- Side cover for the rear bay of a quadcopter, right side.
- Datum: x outward from the centre plane, y aft, z up from the ground. Middle deck: top z 21, edge at most x 18.2, but for a wing over the arm that runs outward and aft from y 9 to 31. Top deck: underside z 43, top z 45.5, edge at most x 17.2 aft of y 33.
- Posts to locate on: a 5 mm hexagon at (14, 25), where another cover's ear occupies z 40.6 to 42.6; and a round sleeve, 8 mm across near its top, at (14, 110).
- The front cover overlaps this one up to y 33; its inner face is at x 19.9 or more.
- A 2.2 x 9.5 tapping screw comes up through the 3 mm deck at (14.5, 98.5).
- A cross bar ends at x 18.5, y 108, z 13.5, tapped M3.
- A skid hangs under the middle deck from z 18, out to x 19.8, between y 73.5 and 94.
- The video transmitter, centred at y 68, needs air and access to its sockets.
- A receiver aerial leaves sideways near y 64.
- A battery strap passes ahead of y 98.
- Propellers sweep outboard of x 36.
- Outdoor knocks; 1,500 a year.

Four fixings, a cable outlet and a large opening in one light skin call for a moulding. PC-ABS is tough enough at 1.6 mm, and the facets stiffen it.

At the front a tongue tucks behind the neighbouring cover, and its ear sits at z 33.5, below the other cover's ear on that post. The rear ear has an 8.3 mm hole for the sleeve, lengthened by 0.4 mm for shrinkage. A 7 mm boss takes the tapping screw. Below the deck the skin runs down to z 9.3 as a lug, and an M3 screw through a 3.2 hole draws it onto the cross bar, so the tail cannot flap.

Beside the transmitter the lower edge is cut away up to z 37, between about y 50 and 83. A tab hangs into this opening and carries a tube, 7 mm outside and 4.4 bore, that leads the aerial out to x 27. The upper lip starts at y 98, behind the strap.

The model, in CadQuery:

```python
"""Right rear panel, mirrored from the left one. x runs to the craft's left here, so outward is -x on the finished part."""

import math
import cadquery as cq

FOOT_H = 10.5
ARM_T = 7.5
PLATE_T = 3
TOP_T = 2.5
POST_L = 22
MIDDLE_Z = FOOT_H + ARM_T
DECK_Z = MIDDLE_Z + PLATE_T
TOP_Z = DECK_Z + POST_L
ROOF_Z = TOP_Z + TOP_T
M3_CLEAR = 3.2
TAPPING_PILOT = 1.75
DRAFT = 1
SLIP = 0.1
CLEAR = 0.4
MID_POST = (14, 25)
TAIL_POST = (14, 110)
FLANK_SCREW = (14.5, 98.5)
POST_FLATS = 5
TAIL_BAR_L = 37
POST_HOLE = POST_FLATS + 2 * SLIP
SLEEVE_D = 8
PANEL_WALL, LIP_T, GROOVE_DEPTH, BODY_X = 1.6, 1.6, 0.4, 27
LIP_Z = ROOF_Z - 0.5
LUG_X = TAIL_BAR_L / 2 + PANEL_WALL
REAR_CORNERS = dict(
    a=(33.5, LIP_Z, LUG_X), b=(84, LIP_Z, LUG_X), c=(114.5, LIP_Z, LUG_X), d=(122.5, 38, LUG_X), e=(118.5, 22, LUG_X), f=(114.5, 12.5, LUG_X), g=(110.5, 9.3, LUG_X),
    h=(105, 9.6, LUG_X), i=(98.5, 15.5, LUG_X), j=(94, 18.2, 20.6), m=(72.5, 18.2, 20.6), l=(72.5, 21, 21), n=(83, 30.5, 20.6), o=(83, 33, 22.4),
    p=(82, 36.5, 21.4), q=(69.5, 37, 21.4), r=(67.5, 31.5, 21.4), s=(60.5, 31.5, 21.4), t=(58.5, 37, 21.4), u=(52.5, 37, 21.4), v=(53.5, 28.5, 21.4), w=(50, 18.5, 20.6),
    x=(37.5, DECK_Z + CLEAR, 20.6), y=(33.5, 29, 19.4), z=(20, 29, 19.4), Z=(20, 38, 19.4), Y=(33.5, 38, 19.4),
    A=(37.5, 38, 21.4), B=(38.5, 26, 21.4), C=(95, 30.5, 20.6), D=(116, 37.5, 21.4), E=(95, 23, 21.8), F=(112, 26, 21.2), G=(104, 20, LUG_X))
REAR_FACETS = "YZz Yzy aYA YyA yBA yxB xwB Bwv BvA Avu aAu aut atb tqb tsr trq qpb pob boc oDc cDd onC oCD DCF DFe Ded nlE nEC CEF lmj ljE Eji EiG EGF FGe Gih Ghg Ggf Gfe"
REAR_VENTS = [(1.2, (84, 40), (95, 40))]
REAR_GROOVES = [(1, (49.5, 40.5), (75, 40.5)), (1, (77.8, 38.5), (82, 42.5)), (1, (40, 26.5), (51, 28.5)), (1.8, (86, 31.5), (114, 37)), (1.2, (52.5, 43.3), (56, 43.3))]
REAR_LIPS = [(98, 103.5, 17.6)]  # the rear battery strap passes ahead of it
AERIAL_AT, AERIAL_D, AERIAL_BORE, AERIAL_X = (64, 35.7), 7, 4.4, BODY_X
LUG_AT = (108, 13.5)
EAR_T, EAR_W, BOSS_T, BOSS_W = 2, 8.8, 7, 4.6
EAR_TOP_Z = TOP_Z - CLEAR - EAR_T / 2
EAR_TONGUE_Z = 33.5
RING_EAR, SCREW_BOSS = (EAR_W, EAR_T, POST_HOLE), (BOSS_W, BOSS_T, TAPPING_PILOT)  # width, thickness, hole
SLEEVE_EAR = (SLEEVE_D + 2 * PANEL_WALL, EAR_T, SLEEVE_D + 3 * SLIP)
REAR_EARS = [(MID_POST, EAR_TONGUE_Z, *RING_EAR), (TAIL_POST, EAR_TOP_Z, *SLEEVE_EAR), (FLANK_SCREW, DECK_Z + BOSS_T / 2 - SLIP / 2, *SCREW_BOSS)]


def whole(half):
    """A symmetric outline from its left half."""
    return half + [(-x, y) for x, y in half[::-1] if x]


def strokes(lines, plane):
    """Round-ended slots, each given as its width and the points along it."""
    slots = cq.Workplane(plane)
    for width, *points in lines:
        for a, b in zip(points, points[1:]):
            angle = math.degrees(math.atan2(b[1] - a[1], b[0] - a[0]))
            slots = slots.moveTo((a[0] + b[0]) / 2, (a[1] + b[1]) / 2).slot2D(math.dist(a, b) + width, width, angle)
    return slots


def faceted(corners, facets, outer, inner):
    """The layer of a panel between two depths under its outer face."""
    facets = facets.split()
    sides = [frozenset(f[k] + f[k - 1]) for f in facets for k in range(3)]
    rim = [sorted(side) for side in sides if sides.count(side) == 1]

    def at(name, depth):
        y, z, x = corners[name]
        return cq.Vector(x - depth, y, z)

    loops = [[at(name, depth) for name in facet] for facet in facets for depth in (outer, inner)]
    loops += [[at(a, outer), at(b, outer), at(b, inner), at(a, inner)] for a, b in rim]
    faces = [cq.Face.makeFromWires(cq.Wire.makePolygon(loop, close=True)) for loop in loops]
    return cq.Workplane(obj=cq.Solid.makeSolid(cq.Shell.makeShell(faces)).fix())


def ear(place, z, width, thickness):
    """A drafted lug from the panel's wall round a standoff or a screw."""
    x, y = place
    root, nose, half = x + EAR_W, x - width / 2, width / 2
    thin = (root - nose) * math.tan(math.radians(DRAFT))
    low, high = z - thickness / 2, z + thickness / 2
    side = (
        cq.Workplane("XZ", origin=(0, y + width, 0))
        .polyline([(root, low), (root, high), (nose - 1, high - thin), (nose - 1, low + thin)])
        .close()
        .extrude(2 * width)
    )
    return (
        cq.Workplane("XY", origin=(0, 0, low))
        .polyline([(root, y + half + thin), (nose, y + half), (nose, y - half), (root, y - half - thin)])
        .close()
        .extrude(thickness)
        .edges("|Z and <X")
        .fillet(half - 0.3)
        .intersect(side)
    )


def hexagon(flats, stretch=0):
    """Corners of a hexagon with its flats across x, drawn out along y."""
    side = flats / 2 * math.tan(math.radians(30))
    return whole([(0, -2 * side - stretch / 2), (flats / 2, -side - stretch / 2), (flats / 2, side + stretch / 2), (0, 2 * side + stretch / 2)])


def ear_hole(place, z, thickness, hole):
    """A screw's pilot, or the hole for a standoff or a sleeve, which is slotted lengthwise for the panel's shrinkage."""
    plane = cq.Workplane("XY", origin=(*place, z - thickness))
    if hole == TAPPING_PILOT:
        return plane.circle(hole / 2).extrude(2 * thickness)
    if hole == POST_HOLE:
        return plane.polyline(hexagon(hole, CLEAR)).close().extrude(2 * thickness).edges("|Z").fillet(0.4)
    return plane.slot2D(hole + CLEAR, hole, 90).extrude(2 * thickness)


def panel(corners, facets, vents, grooves, lips, ears):
    reach = 2 * max(x for y, z, x in corners.values())
    inside = [ear(*lug) for *lug, hole in ears]
    for start, end, x in lips:
        inside.append(
            cq.Workplane("YZ", origin=(x + EAR_W, 0, 0))
            .moveTo((start + end) / 2, LIP_Z - LIP_T / 2)
            .rect(end - start, LIP_T)
            .extrude(-EAR_W, taper=DRAFT)
        )
    room = faceted(corners, facets, PANEL_WALL / 2, reach / 2)
    scores = strokes(grooves, "YZ").extrude(reach).intersect(faceted(corners, facets, -1, GROOVE_DEPTH))
    part = (
        faceted(corners, facets, 0, PANEL_WALL)
        .cut(strokes(vents, "YZ").extrude(reach))
        .cut(scores)
    )
    for lug in inside:
        part = part.union(lug.intersect(room))
    for place, z, width, thickness, hole in ears:
        part = part.cut(ear_hole(place, z, thickness, hole))
    return part


def make_left_rear_panel():
    aerial = cq.Workplane("YZ", origin=(LUG_X, 0, 0)).moveTo(*AERIAL_AT).circle(AERIAL_D / 2).extrude(AERIAL_X - LUG_X, taper=DRAFT)
    bore = cq.Workplane("YZ", origin=(AERIAL_X, 0, 0)).moveTo(*AERIAL_AT).circle(AERIAL_BORE / 2).extrude(-AERIAL_X / 2, taper=DRAFT)
    screw = cq.Workplane("YZ").moveTo(*LUG_AT).circle(M3_CLEAR / 2).extrude(AERIAL_X)
    return (
        panel(REAR_CORNERS, REAR_FACETS, REAR_VENTS, REAR_GROOVES, REAR_LIPS, REAR_EARS)
        .union(aerial)
        .cut(bore)
        .cut(screw)
    )


left = make_left_rear_panel()

result = left.mirror("YZ")
```
